A model submarine has a plastic buoyancy tank at each end, horseshoe-shaped and open below. This plate holds the tank's large end to the pressure hull, under fresh water. Full of air, the tank lifts 343 N at most; 205 N of that comes to this end.

Heights and widths are from the hull's axis, in the plate's own plane:
- hull side: four M8 spacers at (±108, 187) and (±187, −108); the lower pair may carry 10 mm shoulder studs;
- tank side: four bosses, 30 across with M6 threads, at (±160, 90) and (±175, −50).

A 210 mm tube runs along the axis at the aft end. Tank and plate are joined first, then lowered over it from above. Once the tank is in place, only the upper spacers can be reached. Stay within 260 of the axis. Two a year, both ends alike.

The lift acts in the plate's own plane, so a flat 5 mm sheet is enough, and 5052 stands fresh water. Cut by laser, it needs no tool; the holes are drilled in a jig to match the bosses.

The way it goes in decides the shape. An opening of 140 radius, carried on down through the lower edge, lets the plate drop over the 210 tube with 35 to spare on each side.

The lower fixings can't be reached afterwards, so they are forks: slots 10.5 wide, open downward, that land on the 10 mm studs. They steady the plate but can't hold it down. All the lift goes to two M8 screws at the top, about 100 N each.

The outline is a circle of 240 radius, cut off at 205 above the axis and 122 below. That leaves 18 above the centres of the upper holes.

CAD program (CadQuery, mm):

```python
"""Tank plate. Drops with its tank onto two studs, and is screwed to the upper spacers."""

import math
import cadquery as cq

CLOSURE_PCD = 432
BOSS_AT = [(160, 90), (175, -50)]
PLATE_T = 5
SPACER_ANGLES = (60, -30)
CLEAR = {3: 3.4, 4: 4.5, 5: 5.5, 6: 6.6, 8: 9}


def sin(angle):
    return math.sin(math.radians(angle))


def cos(angle):
    return math.cos(math.radians(angle))


def polar(r, angle):
    return r * cos(angle), r * sin(angle)


def both(angles):
    return [*angles, *(180 - angle for angle in angles)]


def either_side(x, y):
    return [(side * x, y) for side in (-1, 1)]


SPACERS = [polar(CLOSURE_PCD / 2, angle) for level in SPACER_ANGLES for angle in both([level])]
TANK_BOSSES = [place for at in BOSS_AT for place in either_side(*at)]

outer_r, inner_r, top, bottom, fork_w, fork_l = 240, 140, 205, -122, 10.5, 40

band = (
    cq.Workplane("XY")
    .center(0, (top + bottom) / 2)
    .rect(3 * outer_r, top - bottom)
    .extrude(PLATE_T)
)
opening = (
    cq.Workplane("XY")
    .center(0, -inner_r / 2)
    .slot2D(3 * inner_r, 2 * inner_r, 90)
    .extrude(PLATE_T)
)
forks = (
    cq.Workplane("XY")
    .pushPoints([(x, y - fork_l / 2) for x, y in SPACERS[2:]])
    .slot2D(fork_l + fork_w, fork_w, 90)
    .extrude(PLATE_T)
)

plate = (
    cq.Workplane("XY")
    .circle(outer_r)
    .extrude(PLATE_T)
    .intersect(band)
    .cut(opening)
    .cut(forks)
)
plate = (
    plate.faces(">Z")
    .workplane(origin=(0, 0, PLATE_T))
    .pushPoints(SPACERS[:2])
    .hole(CLEAR[8])
    .faces(">Z")
    .workplane(origin=(0, 0, PLATE_T))
    .pushPoints(TANK_BOSSES)
    .hole(CLEAR[6])
)

result = plate
```
